Between a Ø42 motor stator and the cap above it, a ring must centre both, stop the rotor at one end of its travel and let filtered air in. From the stator's end face, which has a Ø30 hole, 0.8 deep to the pole plate, and a Ø2.1 dowel hole at radius 17.6, the cap's rim sits at 7.2 mm with a Ø32 bore, M3 × 4 screws at 11.2 and three air holes midway between them, and a cap lug 4 wide reaches from the cap's roof at 16.5 down to 14.9; from above, screws from 90°, lug 4 mm past it, dowel 110°, passing harness 217°. The rotor's Ø23 magnet runs through with 0.4 mm of clearance, and its tab, 4 wide and 12.6 in radius, ends at 270° with its underside at 2.95, 1.5 lower than a turn before, pushing with about 20 N; make 1,500 a year, to take bought filter discs of Ø4.1 × 1.5.

Loads are small here, so position decides the shape. The ring is turned from 6061-T6, then milled and tapped.

A Ø29.8 pilot, 0.7 long, enters the stator, and a shallow groove in the face holds the adhesive. The pilot is loose by 0.2, so a mandrel centres the ring while it cures, and a bonded dowel sets its angle. Above, a Ø31.97 spigot fits the cap. Its 3 mm wall gives the M3 screws their thread and seats each filter in a Ø4 pocket, where the cap shuts it in.

The stop lug reaches in to radius 11.9, which the magnet passes. Its top at 3.75 mm catches 0.8 of the tab. A turn earlier the tab arrives 0.7 above it and, sinking 0.17 as it crosses, clears it by 0.53. A rim on the spigot has a 4.3 mm keyway, so the cap seats only at the right angle. The flange has a notch 5.5 wide for the harness, flats below the air holes, and a groove round it.

The model, in CadQuery:

```python
"""Grooved ring."""

from math import cos, radians, sin, tan
import cadquery as cq

EYE_DISTANCE = 96
SHORTEST, LONGEST = 84, 106.5  # 22.5 of stroke is 33 degrees at the ankle on a lever of 40
CLOSE_FIT = 0.03  # comes off the diameter of all that centres the rotor in the stator
EDGE = 0.3  # lead-in chamfers, and the radius in a shoulder
HEAD_TOP = 11
SHOULDER = 11.5
PITCH = 1.5
NUT_FLANGE_T = 1.5
NUT_DROP = 9  # from the upper screw's seat to the top of the nut
MAGNET_D = 23
AIR_GAP = 0.4
TAB_W = 4
TAB_ANGLE = 90
LUG_W, LUG_BITE, LUG_PLAY = 4, 0.8, 0.01
KEYWAY_PLAY = 0.15  # on each side of the cap's lug, in the ring's rim
CUTTER_R = 1.3  # inside corners of tab, lugs and notch
CAP_H = 13.5
CAP_BORE = 32
CAP_WEB = 2
CAP_SCREWS, CAP_SCREW_ANGLE, CAP_SCREW_Z = 3, 90, 4
CAP_SCREW_D = 3
RING_D, RING_H, RING_NOSE = 41, 7.2, 1.3
GROOVE_D, GROOVE_Z, GROOVE_W = 33, 2.5, 2.7
RING_FLAT, RING_LIP = 16.8, 0.8  # a flat under each vent hole of the cap
NOTCH_ANGLE, NOTCH_W, NOTCH_R = 217, 5.5, 17.3  # way for the harness
SPIGOT_H, RING_BORE, RING_RECESS_D = 7.4, 26, 28
RIM_D, RIM_H = 28, 1.6  # on top of the spigot; it lets the cap seat only with the lug in its keyway
VENT_D, VENT_SEAT_D, VENT_SEAT_L = 3, 4, 1.7
PILOT_H, PILOT_PLAY = 0.7, 0.2  # in the punched hole of the stator's end face
GLUE_R, GLUE_W, GLUE_DEPTH = 15.6, 1, 0.3  # the ring is centred on a mandrel while the adhesive cures; 0.85 of wall stays under the flats
TERMINAL_ANGLE = 230
CUP_HOLE_D = 30
PEG_R = 17.6
PEG_ANGLE = 120
DOWEL_HOLE_D = 2.03
LOWER_EYE_Z = HEAD_TOP
UPPER_EYE_Z = LOWER_EYE_Z + EYE_DISTANCE
CAP_Z = UPPER_EYE_Z - SHOULDER - CAP_H
RING_Z = CAP_Z - RING_H
UPPER_SCREW_Z = CAP_Z + CAP_H - CAP_WEB
NUT_TOP_Z = UPPER_SCREW_Z - NUT_DROP
STROKE = (SHORTEST - EYE_DISTANCE, LONGEST - EYE_DISTANCE)
DEGREES_A_MM = 360 / (2 * PITCH)
TURNS = tuple(s * DEGREES_A_MM for s in STROKE)
RING_LUG_Z = NUT_TOP_Z - STROKE[1] / 2 - NUT_FLANGE_T + LUG_BITE - RING_Z
CAP_LUG_ANGLE, RING_LUG_ANGLE = ((TAB_ANGLE - t) % 360 for t in TURNS)
LUG_OFFSET = (TAB_W + LUG_W) / 2 + LUG_PLAY
STATOR_BORE_R = MAGNET_D / 2 + AIR_GAP
DOWEL_ANGLE = TERMINAL_ANGLE - PEG_ANGLE
VENT_ANGLE = CAP_SCREW_ANGLE + 180 / CAP_SCREWS


def polar(r, angle):
    return r * cos(radians(angle)), r * sin(radians(angle))


def turned(body, angle):
    """The body, turned about Z."""
    return body.rotate((0, 0, 0), (0, 0, 1), angle)


def outline(points):
    """A face through corners (u, v), or (u, v, radius) where they are rounded."""
    face = cq.Sketch().polygon([p[:2] for p in [*points, points[0]]])
    for p in points:
        if len(p) > 2:
            face = face.reset().vertices(cq.selectors.NearestToPointSelector((*p[:2], 0))).fillet(p[2])
    return face.reset()


def lug_pocket(d, lug_r, side, depth):
    """A round pocket, less the stop lug that stands in from its wall to lug_r, beside +X."""
    lug = (
        cq.Workplane()
        .box(d, LUG_W, depth, centered=(False, True, False))
        .translate((0, side * LUG_OFFSET, 0))
        .cut(cq.Workplane().circle(lug_r).extrude(depth))
    )
    pocket = cq.Workplane().circle(d / 2).extrude(depth).cut(lug)
    return (
        pocket.edges("|Z")
        .filter(lambda e: abs(abs(e.Center().y - side * LUG_OFFSET) - LUG_W / 2) < 0.01
                and abs((e.Center().x ** 2 + e.Center().y ** 2) ** 0.5 - d / 2) < 0.01)
        .fillet(CUTTER_R)
    )


SPIGOT_R, SPIGOT_TOP, PILOT_R = (CAP_BORE - CLOSE_FIT) / 2, RING_H + SPIGOT_H, (CUP_HOLE_D - PILOT_PLAY) / 2
RING_TOP, KEYWAY_W = SPIGOT_TOP + RIM_H, LUG_W + 2 * KEYWAY_PLAY
RING_FOOT = [(PILOT_R - EDGE, -PILOT_H), (PILOT_R, EDGE - PILOT_H), (PILOT_R, 0), (RING_D / 2, 0)]
RING_PROFILE = [*RING_FOOT, (RING_D / 2, GROOVE_Z - EDGE), (RING_D / 2 - EDGE, GROOVE_Z), (GROOVE_D / 2, GROOVE_Z), (GROOVE_D / 2, GROOVE_Z + GROOVE_W),
                (RING_D / 2 - EDGE, GROOVE_Z + GROOVE_W), (RING_D / 2, GROOVE_Z + GROOVE_W + EDGE), (RING_D / 2, RING_H, RING_NOSE), (SPIGOT_R, RING_H, EDGE),
                (SPIGOT_R, SPIGOT_TOP - EDGE), (SPIGOT_R - EDGE, SPIGOT_TOP), (RIM_D / 2, SPIGOT_TOP, EDGE), (RIM_D / 2, RING_TOP - EDGE), (RIM_D / 2 - EDGE, RING_TOP)]
RING_INSIDE = [(RING_BORE / 2 + EDGE, RING_TOP), (RING_BORE / 2, RING_TOP - EDGE), (RING_BORE / 2, RING_LUG_Z, EDGE), (STATOR_BORE_R, RING_LUG_Z), (STATOR_BORE_R, -PILOT_H)]
RING_RECESS_Z = RING_LUG_Z + EDGE


def keyway_section():
    """Across the rim, with a lead-in on both sides."""
    half = [(KEYWAY_W / 2, 0), (KEYWAY_W / 2, RIM_H - EDGE), (KEYWAY_W / 2 + 2 * EDGE, RIM_H + EDGE)]
    return [(LUG_OFFSET + side * y, z) for side in (1, -1) for y, z in half[::side]]


def vent_hole():
    """A vent hole on +X with its drilled seat, from the spigot's wall inward."""
    length = CAP_BORE - RING_BORE
    cone_end = VENT_SEAT_L + (VENT_SEAT_D - VENT_D) / 2 / tan(radians(59))
    return (
        cq.Workplane("XZ", origin=(SPIGOT_R, 0, RING_H + CAP_SCREW_Z))
        .polyline([(0, 0), (0, VENT_SEAT_D / 2), (-VENT_SEAT_L, VENT_SEAT_D / 2),
                   (-cone_end, VENT_D / 2), (-length, VENT_D / 2), (-length, 0)])
        .close()
        .revolve(360, (0, 0, 0), (1, 0, 0))
    )


ring = cq.Workplane("XZ").placeSketch(outline(RING_PROFILE + RING_INSIDE)).revolve(360, (0, 0, 0), (0, 1, 0))

pocket = lug_pocket(RING_RECESS_D, STATOR_BORE_R, -1, PILOT_H + RING_RECESS_Z)
ring = ring.cut(turned(pocket, RING_LUG_ANGLE).translate((0, 0, -PILOT_H)))

flats = (
    cq.Workplane(origin=(0, 0, RING_LIP))
    .polarArray(RING_FLAT + RING_D / 2, VENT_ANGLE, 360, CAP_SCREWS)
    .rect(RING_D, RING_D)
    .extrude(RING_H - RING_LIP)
)
ring = ring.cut(flats)

notch = (
    cq.Workplane()
    .box(2 * NOTCH_W, NOTCH_W, RING_H, centered=(False, True, False))
    .edges("|Z")
    .fillet(CUTTER_R)
    .translate((NOTCH_R, 0, 0))
)
ring = ring.cut(turned(notch, NOTCH_ANGLE))

keyway = cq.Workplane("YZ", origin=(0, 0, SPIGOT_TOP)).polyline(keyway_section()).close().extrude(CAP_BORE)
ring = ring.cut(turned(keyway, CAP_LUG_ANGLE))

glue_groove = cq.Workplane().circle(GLUE_R + GLUE_W / 2).circle(GLUE_R - GLUE_W / 2).extrude(GLUE_DEPTH)
ring = ring.cut(glue_groove)

dowel_hole = cq.Workplane().moveTo(*polar(PEG_R, DOWEL_ANGLE)).circle(DOWEL_HOLE_D / 2).extrude(GROOVE_Z)
ring = ring.cut(dowel_hole)

screw_hole = (
    cq.Workplane("YZ", origin=(SPIGOT_R, 0, RING_H + CAP_SCREW_Z))
    .circle(CAP_SCREW_D / 2)
    .extrude((CAP_BORE - RING_BORE + 1) / 2, both=True)
)
vent = vent_hole()
for i in range(CAP_SCREWS):
    ring = ring.cut(turned(screw_hole, CAP_SCREW_ANGLE + i * 360 / CAP_SCREWS))
    ring = ring.cut(turned(vent, VENT_ANGLE + i * 360 / CAP_SCREWS))

result = ring
```
